- The general-purpose point of a live centre, for shafts with 60° centre holes to DIN 332, mouths up to 11 mm.
- It sits in a tapered socket, 1:5, that is 12.14 mm wide at the spindle's front face (the datum) and has a 0.5 mm chamfer.
- A drift pushes it out through a 7 mm cross hole whose front edge lies 13.8 mm inside the face. The point must reach 1 to 3 mm past that edge.
- No other stop or lock: the taper does both.
- Loads: 1,750 N across and 4,500 N along the axis.
- It may stand 30 mm out of the face.
- Coolant; wear where the centre hole turns or slips.
- Two in each set, so 6,000 a year.

Heavy shafts ask for a thick point. The 1:5 stem grows to 12.8 mm over 19 mm, and the body carries on at that diameter with no neck. The 60° cone takes up its last 11.1 mm, enough for 11 mm centre holes.

The stem's large end sits 3.3 mm outside the socket and its small end 1.9 mm into the cross hole, so the taper seats first and the drift has something to push.

The tip ends 22.8 mm out. With the load at the very apex, bending at the socket's mouth is 1,750 N × 23.3 mm on 12.04 mm, about 240 MPa, plus 40 MPa from thrust.

Bearing steel 100Cr6 at about 60 HRC carries this and resists wear. The shape is plain bar turning, followed by hardening and grinding of stem and cone.

The model, in build123d:

```python
"""Full point. z runs from the stem's small end toward the work; once seated, the spindle's front face is at z = 15.7."""

from math import radians, tan
from build123d import *

LEAD_IN = 0.7
POINT_ANGLE = 60  # for DIN 332 centre holes
STEM_D, STEM_L, STEM_TAPER = 12.8, 19, 1 / 5
STEM_END_D = STEM_D - STEM_L * STEM_TAPER
POINT_L = 38.5


def cone_l(large, small=0, angle=POINT_ANGLE):
    return (large - small) / 2 / tan(radians(angle / 2))


def profile(*corners):
    """Half section through (diameter, z) corners; a third number is the radius of the arc that leads there."""
    with BuildSketch(Plane.XZ) as sketch:
        with BuildLine():
            for start, (d, z, *arc) in zip(corners, corners[1:] + corners[:1]):
                ends = (start[0] / 2, start[1]), (d / 2, z)
                RadiusArc(*ends, *arc) if arc else Line(*ends)
        make_face()
    return sketch.sketch


def rims(builder, *corners):
    """The circular edges at (diameter, z) corners."""
    return [edge for edge in builder.edges().filter_by(GeomType.CIRCLE) for d, z in corners
            if abs(edge.radius - d / 2) + abs(edge.arc_center.Z - z) < 1e-3]


def tip_blank(*head):
    """The taper stem, under a head given by its (diameter, z) corners."""
    with BuildPart() as tip:
        revolve(profile((0, 0), (STEM_END_D, 0), (STEM_D, STEM_L), *head), Axis.Z)
        chamfer(rims(tip, (STEM_END_D, 0)), LEAD_IN)
    return tip.part


result = tip_blank((STEM_D, POINT_L - cone_l(STEM_D)), (0, POINT_L))
```
